- Holds one end of a toothed drive belt on the carriage of a linear actuator.
- Belt: 5 mm pitch (S5M), 22 mm wide, teeth down. The land between its teeth must lie 5.6 mm above the carriage's recess floor, so that the belt runs level to its pulley.
- Recess: 41 mm wide. In its floor are four M4 threads, 24 mm along the belt and 31 mm across; about their centre 50 mm of length is free.
- A cap closes over the belt from above under the same four screws. It must come to rest on this plate, not on the belt.
- Pull on the belt end: up to 600 N, rising and falling with every move but never slack.
- Indoor use, 5 to 40 °C; 1,600 a year.

600 N has to pass through the belt's teeth. Seven grooves take 86 N each, and on a tooth root of 2.9 x 22 mm that is 1.3 MPa of shear in the belt. Seven at 5 mm pitch give a plate 36 mm long.

I mill it from 6061-T6 plate, 40 mm wide and 5.6 mm thick, which sets the belt's height directly. The grooves are 3 mm wide and 2.05 mm deep with a round bottom, and run straight across, so one pass cuts each.

Only the middle 23 mm stays at full height. On both sides the plate steps down by 2.3 mm, deeper than the grooves, which leaves a smooth seat for the cap. The four 4.5 mm holes stand in these steps, clear of the belt. Clamping force therefore goes from cap to plate to carriage through metal.

CAD program (CadQuery, mm):

```python
"""Toothed clamp plate."""

import math
import cadquery as cq

CLEAR = {3: 3.4, 4: 4.5, 5: 5.5, 6: 6.6}
S5M = (5, 0.48, 0.97, ((0.6, 1.9), (1.15, 1.3), (1.45, 0)), 3.0, 2.05)


def pitch_radius(form, teeth):
    return form[0] * teeth / (2 * math.pi)


def pair(y, x=0):
    return [(x, -y), (x, y)]


WELL_Z = 51
CLAMP_L = 36
CLAMP_W = 40
CLAMP_HOLES = (24, 31)
CLAMP_GROOVES = 7
CLAMP_LAND = 11.5
CLAMP_RELIEF = 2.3
PULLEY_TEETH = 24
AXIS_Z = 38
PULLEY_R = pitch_radius(S5M, PULLEY_TEETH)
CLAMP_T = round(AXIS_Z + PULLEY_R - S5M[1] - WELL_Z, 1)


def grooves(form):
    """The round-bottomed grooves for the belt teeth, cut down from the top of the plate."""
    w, deep = form[4], form[5]
    return (
        cq.Workplane("XZ")
        .pushPoints([(x, CLAMP_T) for x in CLAMP_TEETH])
        .slot2D(2 * deep, w, 90)
        .extrude(CLAMP_W, both=True)
    )


CLAMP_TEETH = [(k - CLAMP_GROOVES // 2) * S5M[0] for k in range(CLAMP_GROOVES)]


def make_toothed_clamp_plate():
    plate = (
        cq.Workplane("XY")
        .box(CLAMP_L, CLAMP_W, CLAMP_T, centered=(True, True, False))
        .edges("|Z")
        .fillet(2)
        .cut(grooves(S5M))
    )
    reliefs = (
        cq.Workplane("XY", origin=(0, 0, CLAMP_T))
        .pushPoints(pair(CLAMP_LAND + CLAMP_W / 2))
        .box(CLAMP_L, CLAMP_W, 2 * CLAMP_RELIEF)
    )
    holes = (
        cq.Workplane("XY")
        .rarray(*CLAMP_HOLES, 2, 2)
        .circle(CLEAR[4] / 2)
        .extrude(CLAMP_T)
    )
    return plate.cut(reliefs).cut(holes)


result = make_toothed_clamp_plate()
```
